Cables reach this servo motor through a block on top of its rear end. Datum: the pad's surface and the middle of its four screws.
- Pad 94 across the motor, 49 along it, with M4 threads at ±42 across and ±19 along; screws M4 x 12.
- The pad has an opening 82 x 38 with R18 corners. A rubber gasket 1 thick round it must be squeezed by a fifth, no more.
- Two push-in receptacles face the shaft end. Power: spigot 24, collar 39, cap 43. Signal: spigot 19, collar 29, cap 31. Spigots are 12 long, and each is locked by an M5 dog-point screw 7.5 behind its collar.
- A socket for the winding leads hangs into the opening by two M3 screws, 6.5 apart.
- Power leads must be kept apart from signal leads.
- Up to 60 high, caps included.
- Oil mist and coolant, IP54.
- Yearly need: 3,000.

A hollow box with one open side comes cleanly out of a gravity die, so I cast it in A356 and machine only the base, the front and the holes.

The front wall is 12 thick to give the spigots a full reamed seat; the other outer walls are about 3.2. Where the hollows for the two front screws pass the seats, only 2.0 is left beside the power seat and 1.6 beside the signal one, and at their chamfered mouths 1.3 and 0.9. The seats stand 47 apart across the motor, which leaves 10 mm between the two caps for fingers. The roof steps from 46.8 above the pad over the power side down to 39.8 over the signal side.

The locking screws enter from below, inside the gasket's opening, so they need no seals of their own. A partition 7 thick separates power from signal, and its underside takes the lead socket's two M3 threads.

Four corner lands stand 0.8 proud of the base and meet the pad metal to metal. The screws therefore squeeze the gasket from 1 to 0.8 and cannot crush it further.

CAD program (CadQuery, mm):

```python
"""Connector block. x runs along the motor to its rear, y across it; z = 0 is the base's underside, and the pad's surface lies at z = -0.8."""

import math
import cadquery as cq

side = 100
half = side / 2
stock = 1  # on machined faces
draft_long = 1
draft_out = 2
draft_core = 1.5
cast_r = 1.5
small_tapping = (8, 10)
pad_screw_along, pad_screw_across = 19, 42
gasket_gap = 0.8
land_r = 4.5
block_foot = -gasket_gap - stock
base_l, base_w, base_t, base_r = 47, 93, 4, 2.5
block_front, block_back, block_w, block_r = -base_l / 2, 14.5, 92, 4
block_high, block_low = 46, 39
roof_flat = (-31, -6)
roof_step, roof_low_end, roof_drop = 9, 35, 8
scallop_r, block_edge = 5.5, 1.5
block_wall, block_front_wall = 3.2, 12
partition_y, partition_t = 4, 7
block_hole = 4.5
power_y, power_z, power_seat = -22, 26, 24
signal_y, signal_z, signal_seat = 25, 23, 19
socket_depth, socket_lead_in, socket_lock = 14, 0.7, 7.5
lead_screw_xs = (-9, -2.5)
lock_d = 5
pad_screws = [(i * pad_screw_along, j * pad_screw_across) for i in (1, -1) for j in (1, -1)]
sockets = [(power_y, power_z, power_seat), (signal_y, signal_z, signal_seat)]


def lean(depth, angle):
    return depth * math.tan(math.radians(angle))


def rounded(length, width, r, centres):
    """Rectangles with rounded corners."""
    return cq.Sketch().push(centres).rect(length, width).reset().vertices().fillet(r).reset()


def tapped(d, pitch, thread, depth):
    """A blind tapped hole from z = 0 up, with its tap drill and the drill's point."""
    core = (d - pitch) / 2
    return (
        cq.Workplane("XZ")
        .polyline([(0, 0), (d / 2, 0), (d / 2, thread), (core, thread), (core, depth), (0, depth + lean(core, 20))])
        .close()
        .revolve(360, (0, 0, 0), (0, 1, 0))
    )


def roof(drop):
    """The block seen from the front: high over the power receptacle, low over the signal one."""
    y, high, low = block_w / 2, block_high - drop, block_low - drop
    r = max(4 - drop, 2.5)
    low_end = (roof_low_end - drop / 4, low)
    step = (roof_step - drop / 4, low)
    profile = (
        cq.Sketch()
        .polygon([
            (-y - 4, -2),
            (y + 4, -2),
            (y + 4, low - roof_drop - drop / 6),
            low_end,
            step,
            (roof_flat[1] - drop / 4, high),
            (roof_flat[0] + drop / 4, high),
            (-y - 4, high - roof_drop - 2 - drop / 6),
            (-y - 4, -2),
        ])
        .vertices(">Y").fillet(r).reset()
        .vertices(cq.selectors.NearestToPointSelector((*low_end, 0))).fillet(r).reset()
        .vertices(cq.selectors.NearestToPointSelector((*step, 0))).fillet(4).reset()
    )
    return cq.Workplane("YZ", origin=(-half, 0, 0)).placeSketch(profile).extrude(side)


def block_room():
    """A partition parts the power leads from the signal ones, and carries the lead socket"""
    x0, x1, y = block_front + block_front_wall, block_back - block_wall, block_w / 2 - block_wall
    plans = []
    for way in (1, -1):
        near = partition_y + way * partition_t / 2
        plan = [(x1, near), (x1, way * y), (x0 + 3, way * y), (x0, way * (y - 7)), (x0, near), (x1, near)]
        plans.append(cq.Sketch().polygon(plan[::way]).vertices().fillet(3).reset())
    return (
        cq.Workplane(origin=(0, 0, block_foot))
        .placeSketch(*plans)
        .extrude(block_high, taper=draft_core)
        .intersect(roof(block_wall))
        .faces().filter(lambda f: abs(f.normalAt().z) < 0.1)
        .edges().filter(lambda e: e.BoundingBox().zmin > base_t)
        .fillet(cast_r)
    )


def block_casting():
    front = block_front - stock - lean(block_high, draft_long)
    plan = (
        cq.Sketch()
        .push([((front + block_back) / 2, 0)])
        .rect(block_back - front, block_w)
        .reset()
        .vertices(">X")
        .fillet(block_r)
        .reset()
    )
    casting = (
        cq.Workplane()
        .placeSketch(plan)
        .extrude(block_high + 1, taper=draft_long)
        .intersect(roof(0))
        .faces().filter(lambda f: abs(f.normalAt().z) < 0.1 and f.normalAt().x > -0.9)
        .edges().filter(lambda e: e.BoundingBox().zmin > base_t)
        .fillet(block_edge)
    )
    # Hollows beside the two front screws
    centres = [(-pad_screw_along - 10 + scallop_r, way * (pad_screw_across + 10 - scallop_r)) for way in (1, -1)]
    hollows = cq.Workplane().placeSketch(rounded(20, 20, scallop_r, centres)).extrude(block_high, taper=-draft_long)
    base = (
        cq.Workplane(origin=(0, 0, block_foot))
        .placeSketch(rounded(base_l / 2 - front + 0.6, base_w + 0.1, base_r, [((front + base_l / 2) / 2, 0)]))
        .extrude(base_t - block_foot, taper=draft_out)
    )
    return casting.cut(hollows).union(base).cut(block_room())


def lands(r):
    """The four corners on which the block stands, each reaching r past its screw."""
    centres = [(i * (pad_screw_along + 10), j * (pad_screw_across + 10)) for i in (1, -1) for j in (1, -1)]
    return rounded(20 + 2 * r, 20 + 2 * r, r, centres)


block = block_casting().cut(cq.Workplane(origin=(0, 0, -gasket_gap)).rect(side, side).extrude(-5))

# The screws draw the lands onto the pad, and that squeezes the gasket between them by a fifth
gasket = (
    cq.Workplane()
    .rect(base_l + 10, base_w + 10)
    .extrude(-gasket_gap)
    .cut(cq.Workplane().placeSketch(lands(land_r)).extrude(-gasket_gap))
)
block = block.cut(gasket)
block = block.cut(cq.Workplane("YZ", origin=(block_front, 0, 0)).rect(side, side).extrude(-5))

# Reamed seats for the receptacles; each is locked from below, inside the gasket's line
for y, z, d in sockets:
    block = (
        block.copyWorkplane(cq.Workplane("ZY", origin=(block_front, 0, 0)))
        .pushPoints([(z, y)])
        .cskHole(d, d + 2 * socket_lead_in, 90, depth=socket_depth)
    )
    block = block.cut(cq.Workplane(origin=(block_front + socket_lock, y, 0)).circle(lock_d / 2).extrude(z))

for x in lead_screw_xs:
    block = block.cut(tapped(3, 0.5, *small_tapping).translate((x, partition_y, 0)))

block = block.cut(
    cq.Workplane(origin=(0, 0, base_t)).pushPoints(pad_screws).circle(block_hole / 2).extrude(-base_t - gasket_gap)
)

result = block
```
